Close the stern of a thin-skinned model hull, please. The hull's skin is 1.1 thick plastic and ends at x 1000 from the bow; heights are from the crossbeam axes.

At x 994 the space inside the skin runs from -20.9 at the deck down to -49.9 at the keel and is 70.6 wide. At x 1000 it runs from -25.4 to -48.9 and is 69.8 wide. The lower corners are round. Joining strips along the seams end at x 993.9, so you have the 6 mm behind them. The part must hold the two halves of the skin in line and keep water out.

The owner drains the hull here after sailing, through a bought silicone bung for an 8 mm hole, with a 12 mm head outside. Two per boat, 80 a year.

The deck drops 4.4 mm over the last 6, a slope of about 36°. A square-edged plate would touch the skin along one corner only, so the edge is bevelled all round to follow the skin, leaving 0.1 for glue.

I use the full 6 mm of depth. On a 1.1 mm skin the joint needs a wide land, and the bung gets a long enough hole to grip. Plywood suits this: it routs cleanly to a changing bevel, which a laser's square cut would not give, and it needs no tooling. It is sealed and painted against the water.

The 8 mm drain hole sits at -41. That is nearly as low as the bung allows: its 12 mm head then ends just under 2 mm above the plate's lower edge, and the hull empties when the bow is lifted.

CAD program (build123d, mm):

```python
"""Transom. Bevelled all round, so that its whole edge lies on the shells.

Drawn flat: x runs across the hull from its middle, y up from the crossbeam axes, z aft from the brief's x 994.
"""

import math
from build123d import *

GLUE = 0.1  # glue line
HULL_LENGTH = 1000
SHELL = 1.1
BUMPER, TRANSOM = 4, 6  # thicknesses
TRANSOM_X = HULL_LENGTH - TRANSOM
DECK_EDGE = 5
DRAFT = 4  # deck and keel fall away from the seam, so that the shell lifts off the plug that it shrinks onto
FLARE = 1  # the sides lean out toward the deck
BILGE_FULLNESS = 0.65
STERN_X = 935  # the deck turns down to the transom
HULL_ROWS = [  # x, half width, deck, keel, height of the round bilge
    (BUMPER, 15, 1, -51, 17),
    (110, 26, 6, -66, 28),
    (250, 36, 11, -81, 42),
    (380, 41, 16, -91, 48),
    (540, 43, 16, -95, 50),
    (660, 43, 16, -94, 50),
    (780, 43, 16, -85, 46),
    (STERN_X, 40, 14, -62, 32),
    (950, 39, 11, -59, 29),
    (970, 38, -2, -55, 23),
    (HULL_LENGTH, 36, -24, -50, 15),
]
DRAIN_Z, DRAIN_HOLE = -41, 8  # in each transom


def polar(length, degrees):
    return Vector(length * math.cos(math.radians(degrees)), length * math.sin(math.radians(degrees)))


def hull_row(x):
    """Half width, deck, keel and bilge at x, on fair curves that never overshoot the rows."""
    pairs = list(zip(HULL_ROWS, HULL_ROWS[1:]))
    rates = [[(v - u) / (b[0] - a[0]) for u, v in zip(a, b)] for a, b in pairs]
    slopes = [rates[0], *([2 * p * q / (p + q) if p * q > 0 else 0 for p, q in zip(a, b)] for a, b in zip(rates, rates[1:])), rates[-1]]
    k = sum(row[0] < x for row in HULL_ROWS[1:-1])
    a, b = pairs[k]
    step = b[0] - a[0]
    t = (x - a[0]) / step
    if not 0 <= t <= 1:
        end, slope = (a, slopes[0]) if t < 0 else (b, slopes[-1])
        return [v + s * (x - end[0]) for v, s in zip(end, slope)][1:]
    return [(1 + 2 * t) * (1 - t) ** 2 * u + t * t * (3 - 2 * t) * v + step * t * (1 - t) * ((1 - t) * p - t * q)
            for u, v, p, q in zip(a, b, slopes[k], slopes[k + 1])][1:]


def hull_half(x, z):
    """Half width of the skin on the hull's side."""
    half, deck = hull_row(x)[:2]
    return half - math.tan(math.radians(FLARE)) * (deck - half * math.tan(math.radians(DRAFT)) - DECK_EDGE - z)


def hull_line(x, side, inset=0.0):
    """Half of the section at x, from the deck's seam round to the keel, inset from the skin."""
    row = hull_row(x)
    sink = [inset * math.hypot(1, b - a) for a, b in zip(hull_row(x - 0.5), hull_row(x + 0.5))]
    half, deck, keel, turn = row[0] - sink[0], row[1] - sink[1], row[2] + sink[2], row[2] + row[3]
    edge, fall = DECK_EDGE - inset, math.tan(math.radians(DRAFT))
    centre = Vector(half - edge, deck - fall * (half - edge) - edge * math.hypot(1, fall))
    corner = [(side * p.X, p.Y) for p in (centre + polar(edge, a) for a in (90 - DRAFT, 45, -FLARE))]
    bilge, waist = turn + BILGE_FULLNESS * (keel - turn), hull_half(x, turn) - sink[0]
    with BuildLine(Plane.XY) as line:
        Line((0, deck), corner[0])
        ThreePointArc(*corner)
        Line(corner[2], (side * waist, turn))
        Bezier((side * waist, turn), (side * (hull_half(x, bilge) - sink[0]), bilge),
               (side * waist * BILGE_FULLNESS, keel + fall * waist * BILGE_FULLNESS), (0, keel))
    return Wire(line.edges())


def hull_section(x, inset):
    return Face(Wire([*hull_line(x, 1, inset).edges(), *hull_line(x, -1, inset).edges()]))


sections = [Pos(0, 0, z) * hull_section(TRANSOM_X + z, SHELL + GLUE) for z in (0, TRANSOM)]
with BuildPart() as transom:
    loft(sections, ruled=True)
    with Locations((0, DRAIN_Z, TRANSOM)):
        Hole(DRAIN_HOLE / 2)

result = transom.part
```
